The fixed base of a 3 m robot arm carries the turning upper part and its waist drive; 300 are needed a year. From the waist axis and the plane of the feet, with y forward, it stands on six M24 bolts at (±280, −440), (±290, −350) and (±225, 400) mm, slips over two 20 mm dowels at (305, −398) and (228, 340) mm, and carries a slewing ring at 415 mm height (474 mm bore, 24 M12 on a 505 mm circle), a 676 mm lip seal at 473 mm, and a gearbox hung from below at 371 mm, 399 mm off the axis at 151° from +x, in a 258 mm bore with M10 screws on 278 mm. The gearbox's own pilot is 250 mm; an eccentric ring fills the bore round it and sets the pinion's play, so the bore lies 0.2 mm to the side of the gearbox's axis. Cables enter at the rear through a 468 by 258 mm panel and rise through the middle; a stop dog on the front takes 100 kN, range stops must be settable in 15° steps, and the arm tips the base with 54 kN m and turns it with 14 kN m, in oil mist.

Stiffness decides this part: any tilt is magnified at 3 m. I use a round column of 275 mm radius with an 18 mm wall. At 54 kN m a plain column of that size bends at only 14 MPa and tilts by about 0.12 mm per metre.

Ductile iron, cast in sand round a foam pattern, allows the hollow column, the cable box behind it and the gearbox's well in one piece, without draft. The column flares into a ring of 436 mm radius round the slewing ring. Ribs run from it to the two front feet, and all six feet are 50 mm thick under their bolts.

The gearbox hangs in a pocket under the ring. A bulge above it closes the pinion's well, so grease stays in and the cable passage stays dry. Twenty-two lugs with M12 threads stand on the rim at 15° steps for range stops; two places are left out over the gearbox. A wide pad at the front carries the dog, which covers two of the lugs. On a pad left as cast, the dog's four M16 screws would clamp it on high spots and could work loose under blows of 100 kN, so the pad has 3 mm of stock and is milled flat at 503 mm height. Feet and ring seat have 3 mm of stock too; they, the seal seat and the gearbox bore are milled.

CAD program (CadQuery, mm):

```python
"""Base."""

import cadquery as cq
from math import cos, hypot, radians, sin, tan

STOCK = 3  # on cast faces that are machined
LEAD = 0.8  # lead-in of milled seats
SLIP = 0.05  # comes off a pilot or a pin
PLAY = 0.15  # comes off the largest pilots
DATUM_D = 8  # reamed holes that take the gauge by which an axis is zeroed
PITCH = {3: 0.5, 4: 0.7, 5: 0.8, 6: 1, 8: 1.25, 10: 1.5, 12: 1.75, 16: 2, 20: 2.5, 24: 3}
TAP_DRILL = {3: 2.5, 4: 3.3, 5: 4.2, 6: 5, 8: 6.8, 10: 8.5, 12: 10.2, 16: 14, 20: 17.5, 24: 21}
CLEARANCE = {3: 3.4, 4: 4.5, 5: 5.5, 6: 6.6, 8: 9, 10: 11, 12: 13.5, 16: 17.5, 20: 22, 24: 25}
COLUMN_R, CAST_WALL = 275, 18
RING_R, RING_Z, DECK_Z, CASTLE_Z, CASTLE_PITCH = 436, 435, 480, 503, 15
WELL_R = 334
SLEW_Z = 415
SLEW_BORE = 474
SLEW_RACE = 544
BOWL_R, RING_STEP, RING_STEP_ANGLE = 356, 16, 34
WAIST_SEAL_Z = 473
ECCENTRIC_D = 258
ECCENTRICITY = 0.2
BOX_W, BOX_Y, BOX_H, BOX_BLEND = 480, -505, 295, 450
FOOT_T, FOOT_RIM, FOOT_SEAT_D = 50, 3, 58
FEET = [(side * x, y) for side in (-1, 1) for x, y in ((280, -440), (290, -350), (225, 400))]
FOOT_DOWELS = [(305, -398), (228, 340)]
FOOT_DOWEL_D = 20
GEARBOX_ANGLE, GEARBOX_Z, LEDGE_Z, BULGE_R, BULGE_Z = 151, 371, 414, 122, 492
WAIST_MOTOR_TURN = 15
PANEL_W, PANEL_H, PANEL_T, PANEL_Z = 468, 258, 4, 160
DRUM_R = 328
STOP_SWING = 35
DOG_TIP = 361
DOG_BACK = 433
DOG_FOOT_L = 200
DOG_FOOT_H = 52
WAYS = {  # outward direction and x of a face
    "down": ((0, 0, -1), (1, 0, 0)),
    "right": ((1, 0, 0), (0, 1, 0)),
    "rear": ((0, -1, 0), (1, 0, 0)),
}
HERE = cq.Location((0, 0, 0))
OVER = cq.Location((0, 0, 0), (1, 0, 0), 180)


def facing(way, x=0, y=0, z=0):
    """A place on a face; its z points out of the metal."""
    out, across = WAYS[way]
    return cq.Location(cq.Plane((x, y, z), across, out))


def pos(x, y, z=0):
    return cq.Location((x, y, z))


def out(z):
    return pos(0, 0, z)


def spin(angle):
    return cq.Location((0, 0, 0), (0, 0, 1), angle)


def polar(radius, angle):
    return radius * cos(radians(angle)), radius * sin(radians(angle))


def circle(d, count, start=0):
    return [polar(d / 2, start + 360 * k / count) for k in range(count)]


def grid(w, h):
    return sorted({(a * w / 2, b * h / 2) for a in (-1, 1) for b in (-1, 1)})


def oblong(x0, x1, y0, y1, r=0):
    return [(x0, y0, r), (x1, y0, r), (x1, y1, r), (x0, y1, r)]


def centred(w, h, r=0, x=0, y=0):
    return oblong(x - w / 2, x + w / 2, y - h / 2, y + h / 2, r)


def sketch(plane, corners):
    """A closed wire through corners (x, y), or (x, y, radius) where they are rounded."""
    points = [cq.Vector(c[0], c[1]) for c in corners]
    wire = cq.Workplane(plane)
    for k, (before, p, after, corner) in enumerate(zip(points[-1:] + points, points, points[1:] + points[:1], corners)):
        a, b, r = (before - p).normalized(), (after - p).normalized(), sum(corner[2:])
        half = a.getAngle(b) / 2
        start = p + a * (r / tan(half)) if r else p
        wire = wire.lineTo(start.x, start.y) if k else wire.moveTo(start.x, start.y)
        if r:
            middle, end = p + (a + b).normalized() * (r / sin(half) - r), p + b * (r / tan(half))
            wire = wire.threePointArc((middle.x, middle.y), (end.x, end.y))
    return wire.close()


def slab(at, corners, z0, z1):
    """Extrudes a sketch along the z of a place."""
    return sketch("XY", corners).extrude(z1 - z0).val().moved(at * out(z0))


def rod(at, d, z0, z1):
    return cq.Workplane("XY").circle(d / 2).extrude(z1 - z0).val().moved(at * out(z0))


def spun(at, corners, angle=360):
    """Revolves a sketch of (radius, z) about the z of a place."""
    return sketch("XZ", corners).revolve(angle, (0, 0, 0), (0, 1, 0)).val().moved(at)


def drill(at, d, depth, tap=0, thread=0):
    """A drilled hole, with its thread's size and length if it is tapped."""
    mouth = [(tap / 2, 0), (tap / 2, -thread), (d / 2, -thread)] if tap else [(d / 2, 0)]
    return spun(at, [(0, 0), *mouth, (d / 2, -depth), (0, -depth - d / 2 / tan(radians(59)))])


def seat(at, d, depth=0, core=0, lead=0, island=False, above=STOCK + 0.5):
    """A milled round: a face (no depth), a bore or, with island, the floor round a spigot. core is the cast hole or the spigot."""
    r, c = d / 2, core / 2
    if island:
        return spun(at, [(c, -depth), (r, -depth), (r, 0), (c - lead, 0), (c, -lead)])
    mouth = [(r, -lead), (r + lead, 0)] if lead else [(r, above)]
    inner = 0 if depth else max(c - STOCK, 0)
    return spun(at, [(inner, -depth), (r, -depth), *mouth, (inner, above)])


def stepped(at, face_d, core, *bores):
    """A face, and below it bores of (diameter, depth from the face)."""
    seats, top = [seat(at, face_d, 0, core)], 0
    for d, depth in bores:
        seats.append(seat(at * out(-top), d, depth - top, core, LEAD, above=0))
        top = depth
    return seats


def spigot(at, face_d, d, height, core):
    """A face with a pilot that stands on it."""
    return [seat(at * out(height), d + 4 * STOCK, 0, core), seat(at * out(height), face_d, height, d, LEAD, True, 0)]


def tapped(at, size, thread):
    return drill(at, TAP_DRILL[size], thread + round(3 * PITCH[size]), size, thread)


def port(at, wall):
    """A plugged hole by which a gear room is filled or drained."""
    return drill(at, TAP_DRILL[10], wall + 5, 10, 14)


def datum(at, depth=12):
    return drill(at, DATUM_D, depth)


def threads(at, spots, size, length, grip):
    """The tapped holes of a pattern of screws. at is the tapped face; the heads bear grip above it."""
    return [tapped(at * pos(x, y), size, length - grip + round(2 * PITCH[size])) for x, y in spots]


RECESS = 5
WAIST_FLANGE_D, WAIST_BODY_L = 310, 30  # of the waist reducer
GEARBOX_SPOTS = circle(278, 32)
WAIST_SEAL_D = 2 * DRUM_R + 20
SLEW_TEETH_R, WAIST_TEETH_R = 6 * 105 / 2, 6 * 28 / 2
CLAMP_SPOTS = [(0, -30), (0, 30)]
SIDE = facing("right")  # sketches on it are (y, z), and run along x
END = facing("rear")  # sketches on it are (x, z), and run along -y
GEARBOX_AT = pos(*polar(SLEW_TEETH_R + WAIST_TEETH_R, GEARBOX_ANGLE))
GEARBOX = GEARBOX_AT * out(GEARBOX_Z) * spin(-90 - WAIST_MOTOR_TURN) * OVER  # z down, x toward the motor
ECCENTRIC_AT = GEARBOX_AT * out(GEARBOX_Z) * spin(GEARBOX_ANGLE + 90) * OVER * pos(-ECCENTRICITY, 0)
CASTLES = [a for k in range(360 // CASTLE_PITCH) if abs((a := (k + 0.5) * CASTLE_PITCH) - GEARBOX_ANGLE) > 18]
CASTLE_HOLES = {a: pos(*polar(RING_R - 28, a), CASTLE_Z) for a in CASTLES}  # for the range stops
DOG_HALF = round((DOG_BACK - DOG_TIP) * tan(radians(STOP_SWING)), 1)
DOG_FOOT = [(s * x, y, 8) for s in (1, -1) for x, y in ((DOG_FOOT_L / 2, DOG_TIP - 11), (DOG_FOOT_L / 2, DOG_BACK - 10), (DOG_HALF, DOG_BACK))[::s]]
DOG_SPOTS = [(x, y + DOG_TIP + 26) for x, y in grid(DOG_FOOT_L - 42, 30)]
PANEL_AT = facing("rear", 0, BOX_Y, PANEL_Z)
PANEL_SPOTS = [(x, y) for x in (-222, 0, 222) for y in (-119, 119)]
BASE_CLAMP = pos(20, -285, 16 + CAST_WALL) * spin(90)  # reached through the panel's opening
WAIST_WINDOW = spin(194) * facing("right", COLUMN_R, 0, 272)  # for the motor's cables


def base_casting():
    half, inner = BOX_W / 2, COLUMN_R - CAST_WALL
    web = [(BOX_Y + 4, BOX_H - 10), (BOX_Y + 4, BOX_H + 2), (-318, BOX_H + 2, 105), (-318, RING_Z + 20), (-100, RING_Z + 20), (-100, BOX_H - 10)]
    room = (
        cq.Workplane(obj=spun(HERE, [(0, 0), (inner, 0), (inner, 378, 30), (210, 378), (210, SLEW_Z + 20), (0, SLEW_Z + 20)]))
        .union(slab(END, oblong(CAST_WALL - half, half - CAST_WALL, 34, BOX_H - CAST_WALL, 12), 100, -BOX_Y - 22))
        .union(slab(PANEL_AT, centred(PANEL_W - 36, PANEL_H - 40, 12), -30, 1))
        .cut(rod(GEARBOX_AT, 2 * (180 + CAST_WALL), -1, SLEW_Z - 5))
    )
    relief = oblong(BOWL_R + 0.5, RING_R + 20, RING_Z - 30, RING_Z + RING_STEP, 6)
    part = (
        cq.Workplane(obj=spun(HERE, [(0, 10), (COLUMN_R, 10), (COLUMN_R, 330, 110), (BOWL_R, 398, 30), (BOWL_R, RING_Z, 8), (RING_R, RING_Z, 4), (RING_R, DECK_Z), (0, DECK_Z)]))
        .cut(spun(spin(270 - RING_STEP_ANGLE), relief, 2 * RING_STEP_ANGLE))
        .union(slab(END, oblong(-half, half, 16, BOX_H, 8), 100, -BOX_Y))
    )
    for x in (-half + 0.5, -8, half - 16.5):
        part = part.union(slab(SIDE, web, x, x + 16))
    for s in (-1, 1):
        for foot in (
            [(s * 200, -482, 10), (s * 318, -482, 30), (s * 340, -320, 160), (s * 250, -110, 10), (s * 200, -110, 10)],
            [(s * 40, 240, 10), (s * 180, 160, 10), (s * 300, 420, 48), (s * 185, 480, 48)],
        ):
            part = part.union(cq.Workplane(obj=slab(HERE, foot, 6, FOOT_T + FOOT_RIM)).faces(">Z").edges().fillet(8))
        part = part.union(slab(spin(-s * 24) * SIDE, [(260, FOOT_T - 5), (425, FOOT_T - 5), (330, 200, 150), (335, 385), (260, 385)], -9, 9))
        # the box's side flows into the column
        part = part.union(slab(HERE, [(s * (half - 0.5), -290), (s * (half + 0.3), -150, BOX_BLEND), (s * 263.5, -76), (s * (half - 0.5), -76)], 18, BOX_H + 80))
    for x, y in FEET:
        part = part.union(rod(pos(x, y), 66, -STOCK, 8))
        part = part.cut(spun(pos(x, y, FOOT_T), [(0, 0), (FOOT_SEAT_D / 2 - 3, 0), (FOOT_SEAT_D / 2, FOOT_RIM + 1), (0, FOOT_RIM + 1)]))
    for a in CASTLES:
        castle = cq.Workplane(
            obj=slab(spin(a) * SIDE, [(-38, DECK_Z - 1), (38, DECK_Z - 1), (30, CASTLE_Z - 2, 5), (-30, CASTLE_Z - 2, 5)], RING_R - 55, RING_R + 1)
        ).intersect(rod(HERE, 2 * RING_R, RING_Z, CASTLE_Z + 1))
        part = part.union(castle).union(rod(CASTLE_HOLES[a], 42, -3, 0))
    ledge = WAIST_FLANGE_D / 2
    seat_r, pilot = SLEW_RACE / 2 - 2, SLEW_BORE / 2 + STOCK
    return (
        part.union(slab(HERE, DOG_FOOT, DECK_Z - 1, CASTLE_Z + STOCK))  # pad for the stop dog
        .cut(rod(GEARBOX_AT, 360, 0, GEARBOX_Z + 2))
        .union(spun(GEARBOX_AT, [(0, GEARBOX_Z - STOCK), (ledge, GEARBOX_Z - STOCK), (ledge, LEDGE_Z, 4), (BULGE_R + 2, LEDGE_Z, 4), (BULGE_R, BULGE_Z, 10), (0, BULGE_Z)]))
        .cut(spun(out(SLEW_Z), [(0, RECESS + STOCK), (pilot, RECESS + STOCK), (pilot, STOCK), (seat_r, STOCK), (seat_r + 2, -44, 8), (WELL_R, -13, 6), (WELL_R, 100), (0, 100)]))
        .union(rod(GEARBOX_AT, 2 * ledge - 2, GEARBOX_Z - 1, SLEW_Z - 5))
        .cut(spun(GEARBOX_AT, [(0, GEARBOX_Z - 10), (106, GEARBOX_Z - 10), (106, DECK_Z - 4, 6), (0, DECK_Z - 4)]))
        .cut(room)
        .cut(slab(WAIST_WINDOW, centred(90, 56, 20), -70, 40))
    )


casting = base_casting()
seats = (
    [seat(facing("down", x, y), 80) for x, y in FEET]
    + stepped(ECCENTRIC_AT, WAIST_FLANGE_D + 4, 212, (ECCENTRIC_D, WAIST_BODY_L + 1))
    + spigot(out(SLEW_Z), SLEW_RACE + 4, SLEW_BORE - PLAY, RECESS, 420)
    + [seat(out(DECK_Z), WAIST_SEAL_D, DECK_Z - WAIST_SEAL_Z, 2 * WELL_R, above=BULGE_Z - DECK_Z + 1)]
    + [seat(pos(0, DOG_TIP + 30, CASTLE_Z), DOG_FOOT_L + 30)]  # the stop dog's pad, milled flat
)
gearbox_holes = [GEARBOX * pos(x, y) for x, y in GEARBOX_SPOTS]
holes = (
    [drill(pos(x, y, FOOT_T), CLEARANCE[24], FOOT_T) for x, y in FEET]
    + [drill(p, TAP_DRILL[10], LEDGE_Z - GEARBOX_Z + 1 if hypot(*p.toTuple()[0][:2]) > RING_R else 28, 10, 23) for p in gearbox_holes]
    + [drill(p, TAP_DRILL[12], CASTLE_Z - RING_Z + 1, 12, 20) for p in CASTLE_HOLES.values()]
    + threads(out(SLEW_Z), circle(505, 24, GEARBOX_ANGLE + 7.5), 12, 50, 30)  # the turret is swung round by hand to reach each from above
    + threads(out(CASTLE_Z), DOG_SPOTS, 16, 80, DOG_FOOT_H - 2)
    + [port(GEARBOX_AT * pos(*polar(92, GEARBOX_ANGLE), BULGE_Z), 16)]
    + threads(PANEL_AT, PANEL_SPOTS, 6, 16, PANEL_T)
    + [tapped(BASE_CLAMP * pos(x, y, -CAST_WALL) * OVER, 6, CAST_WALL) for x, y in CLAMP_SPOTS]
    + [datum(facing("rear", 0, -RING_R, DECK_Z - 14))]
    + [drill(facing("down", x, y, 6), FOOT_DOWEL_D + SLIP, FOOT_T + FOOT_RIM - 4) for x, y in FOOT_DOWELS]
)

result = casting.cut(cq.Workplane("XY").newObject(seats + holes))
```
